We need the piece that joins a cylinder's M8x1.25 rod to the lever it moves. The lever ends in a tongue 8 mm thick, held by an 8 mm pin that the customer supplies. Taking the rod-side end face as zero, the pin's axis lies at 32 mm, square to the rod, and the tongue reaches up to 14 mm behind the pin. A thin M8 nut, 13 mm across flats, is jammed against the end face. The rod pushes and pulls with up to 314 N, without side load. It works indoors and shouldn't rust. Quantity is 20,000 a year.

The tongue has to be held on both sides, so this is a fork. Square bar of 16 mm gives the prongs' outer faces without milling. I turn the shank, ream the eye, cut the gap with a side and face cutter, and zinc plate. Free-cutting steel suits all that cutting, and the load is small.

The gap is 8.2 mm, which leaves two prongs of 3.9 mm. The pin presses on them with 314 / (2 × 3.9 × 8) = 5 MPa. The gap's floor is at 16 mm, 16 mm behind the pin and clear of the tongue. The M8 thread runs through to it, so it can be tapped without a blind end.

The eye is reamed to 8.02 mm, because the zinc then closes it to a running fit on the pin. The shank is 14 mm across, which gives the 13 mm nut a full face to jam against.

The part in CadQuery (millimetres):

```python
"""Clevis."""

import cadquery as cq

EDGE = 0.4
ROD_D = 8
FORK_W, FORK_L, FORK_EDGE = 16, 42, 0.5
FORK_GAP, FORK_ROOT = 8.2, 16  # 8 B11
EYE_D, EYE_AT = 8, 32
EYE_COAT = 0.02  # room for the zinc, which leaves the eye at 8 H9
SHANK_D, SHANK_L, SHANK_CONE = 14, 12, 2.5
FORK_TIP_D, FORK_TIP_CONE, FORK_CORNERS = 13, 3.5, 23


def turned(*corners):
    """The body revolved about Z, from its section's corners as (diameter, length)."""
    return cq.Workplane("XZ").polyline([(d / 2, z) for d, z in corners]).close().revolve(360, (0, 0), (0, 1))


fork = (
    cq.Workplane("XY")
    .box(FORK_W, FORK_W, FORK_L, centered=(True, True, False))
    .edges("|Z").fillet(FORK_EDGE)
    .intersect(turned(
        (ROD_D + 2 * EDGE, 0), (SHANK_D - 2 * EDGE, 0), (SHANK_D, EDGE), (SHANK_D, SHANK_L), (FORK_CORNERS, SHANK_L + SHANK_CONE),
        (FORK_CORNERS, FORK_L - FORK_TIP_CONE), (FORK_TIP_D, FORK_L), (ROD_D, FORK_L), (ROD_D, EDGE)))
    .cut(cq.Workplane("XY", origin=(0, 0, FORK_ROOT)).box(FORK_GAP, FORK_CORNERS, FORK_L, centered=(True, True, False)))
)
for side in (1, -1):
    cheek = cq.Plane(origin=(side * FORK_W / 2, 0, EYE_AT), xDir=(0, 1, 0), normal=(side, 0, 0))
    fork = fork.copyWorkplane(cq.Workplane(cheek)).cskHole(EYE_D + EYE_COAT, EYE_D + EDGE, 90, depth=FORK_W / 2)

result = fork
```
